A robot carries a goal whose 26.7 mm pole lies level, and a servo with an upright axis has to release it downwards. This part is the gate under the pole, one a year. The pole's centreline passes 31.5 mm from the servo's axis, and its underside lies 6 mm above the horn's face. The horn is 20 mm across, with M3 threads 7 mm either side of the axis, on a line parallel to the pole when shut. The gate carries about 10 N at rest and 30 N over bumps. A turn of 80 degrees must clear the pole. A stiffened side wall stands 42 mm from the axis. Other parts stop the pole from moving sideways.

With the axis upright, the goal's weight bends this lever but cannot turn it. A flat arm is enough, and its thickness is set by the 6 mm between horn and pole.

It reaches 36 mm from the axis, 4.5 mm past the pole's centreline and 6 mm short of the wall. The outline tapers from the horn's 20 mm to a round end 12 mm wide. Swung 80 degrees, it lies nearly along the pole and well inside it, so the pole drops freely.

At the horn's edge, 30 N on a 21.5 mm lever gives 0.65 N m. The section there is about 17 x 6 mm, so the stress is some 6 MPa. I print it solid in PETG, lying flat, so the bending runs along the layers. Two 3.4 mm holes take the horn's screws.

The part in build123d (millimetres):

```python
"""Claw jaw. The gate on which the pole lies; about the servo's axis, with the horn's face at z = 0 and the pole towards +y."""

import math
from build123d import *

CUT = Mode.SUBTRACT


def polar(centre, radius, angle):
    return (centre[0] + radius * math.cos(math.radians(angle)), centre[1] + radius * math.sin(math.radians(angle)))


CLEAR = {3: 3.4, 4: 4.5, 5: 5.5, 2.9: 3.4, 3.5: 4}  # clearance holes
HORN_D = 20
HORN_HOLES = [(7, 0), (-7, 0)]
LEVER_T = 6  # of whatever is screwed to a horn
JAW_L = 36
JAW_W = 12


def holes(d, centres):
    with Locations(*centres):
        Circle(d / 2, mode=CUT)


def upward(face):
    return face if face.normal_at().Z > 0 else -face


def belt_runs(wheels, out):
    """The straight runs of a belt, out from its inner face. A wheel is (centre, radius), counter-clockwise; a negative radius bends the belt backward."""
    runs = []
    for (a, ra), (b, rb) in zip(wheels, wheels[1:] + wheels[:1]):
        normal = math.degrees(math.atan2(b[1] - a[1], b[0] - a[0]) + math.asin((ra - rb) / math.dist(a, b))) - 90
        runs.append((polar(a, ra + out, normal), polar(b, rb + out, normal), normal))
    return runs


def belt_outline(wheels, out):
    runs, edges = belt_runs(wheels, out), []
    for k, ((centre, radius), (start, end, normal)) in enumerate(zip(wheels, runs)):
        before, sense = runs[k - 1], math.copysign(1, radius)
        middle = before[2] + sense * (sense * (normal - before[2]) % 360) / 2
        edges += [Edge.make_three_point_arc(before[1], polar(centre, radius + out, middle), start), Edge.make_line(start, end)]
    return upward(Face(Wire(edges)))


with BuildPart() as jaw:
    with BuildSketch():
        add(belt_outline([((0, 0), HORN_D / 2), ((0, JAW_L - JAW_W / 2), JAW_W / 2)], 0))
        holes(CLEAR[3], HORN_HOLES)
    extrude(amount=LEVER_T)

result = jaw.part
```
